This shaft takes a belt pulley's turning into a robot joint's gear, at up to 3,600 rpm and 0.27 N m in both directions. With the inner bearing's outward face as zero and outward positive, that 5 × 11 × 5 bearing lies from -5 to 0; the gear's wave generator rests against it and has a 5 mm D bore, round from -5 to -6 and then with its flat 2 from the axis, down to a web at -11.5 with a 2.9 hole; a pulley of 5 bore and 12 length starts at 17, its set screw at 19; and a 0.3 spacer and a second 5 mm bearing follow, ending at 34.3. Both bearings must come off for service, in a dry laboratory, and 24 shafts are made a year.

Both bearings slide on, so I clamp them from the ends instead of pressing them. A collar of 6.5, from 0 to 17, is the shoulder for both stacks, and an M2.5 thread in each end takes the clamping screw. The shaft stops 0.3 short of the generator's web and 0.2 inside the outer bearing, so each screw pulls on the stack and not on the shaft's end.

Journals are 4.99 for a sliding fit. Two milled flats, 2 from the axis, drive the generator and take the pulley's set screw.

The weakest place is a flat over a threaded hole. Counting only the 4 mm round inside the flat, bored to 2.5, the stress is 270 × 2 / 21.3 = 25 MPa, which stainless 303 bears easily. It turns well from drawn bar and needs no coating on its bearing seats.

The model, in OpenSCAD:

```openscad
// Input shaft, with z outward. The brief's zero, the inner bearing's outward face, is at z = 16.

$fn = 96;

THREAD = 2.5;
TAP_DRILL = 2.05;
TAP_RUN_OUT = 2;  // a blind hole is drilled this much deeper than it is tapped or reamed
BREAK = 0.3;
FLOAT = 0.01;
HALF = 15;  // half a housing's thickness
SHAFT_D = 5;
INPUT_W = 5;
INPUT_Z = 11;
SHAFT_FOOT = 4.8;
SHAFT_COLLAR_D = 6.5;
SHAFT_FLAT = 2;
FLAT_L = 5;
SHAFT_THREAD = 7.5;  // for the wave generator
END_THREAD = 6.5;  // for the screw that holds the outer bearing
END_GAP = 0.2;  // the shaft ends this far inside its outer bearing
BEARING_FLANGE = 1;  // F685
SHIM_T = 0.3;  // the shim between it and the pulley
END_FLOAT = 0.7;  // that bearing slides in its plate; a wave washer in this gap takes up 0.3 either way, and keeps the shaft on the cover's lip
PULLEY_L = 12;
PILLAR_L = 14.5;
PLATE_T = 3;
MOTOR_Z = HALF + PILLAR_L;  // the motor plate's inner face
GUARD_Z = MOTOR_Z + PLATE_T + PILLAR_L;
PULLEY_Z = GUARD_Z - END_FLOAT - BEARING_FLANGE - SHIM_T - PULLEY_L;
SHAFT_TOP = GUARD_Z - END_FLOAT + INPUT_W - BEARING_FLANGE - END_GAP;
eps = 0.01;


// A blind hole down from z = 0.
module drilled(d, depth) {
    translate([0, 0, -depth]) cylinder(d = d, h = depth + eps);
}


// Blind threads, with the drill's run-out below them.
module tapped(size, depth) {
    drilled(size, depth);
    drilled(TAP_DRILL, depth + TAP_RUN_OUT);
}


// Both bearings slide on, and a screw in each end clamps them against the collar.
module shaft_profile(pulley_z, end) {
    journal = (SHAFT_D - FLOAT) / 2;
    collar = SHAFT_COLLAR_D / 2;
    polygon([
        [0, SHAFT_FOOT],
        [journal - BREAK, SHAFT_FOOT],
        [journal, SHAFT_FOOT + BREAK],
        [journal, INPUT_Z + INPUT_W],
        [collar, INPUT_Z + INPUT_W],
        [collar, pulley_z],
        [journal, pulley_z],
        [journal, end - BREAK],
        [journal - BREAK, end],
        [0, end]
    ]);
}


module flat(z0, z1) {
    translate([-SHAFT_D, -SHAFT_D, z0])
        cube([SHAFT_D - SHAFT_FLAT, 2 * SHAFT_D, z1 - z0]);
}


module input_shaft(pulley_z, end, flat_z) {
    difference() {
        rotate_extrude() shaft_profile(pulley_z, end);

        // One drives the wave generator, the other takes the pulley's set screw.
        flat(SHAFT_FOOT - eps, SHAFT_FOOT + FLAT_L + 1);
        flat(flat_z, flat_z + FLAT_L);

        translate([0, 0, SHAFT_FOOT]) rotate([180, 0, 0]) tapped(THREAD, SHAFT_THREAD);
        translate([0, 0, end]) tapped(THREAD, END_THREAD);
    }
}


input_shaft(PULLEY_Z, SHAFT_TOP, PULLEY_Z + 0.5);
```
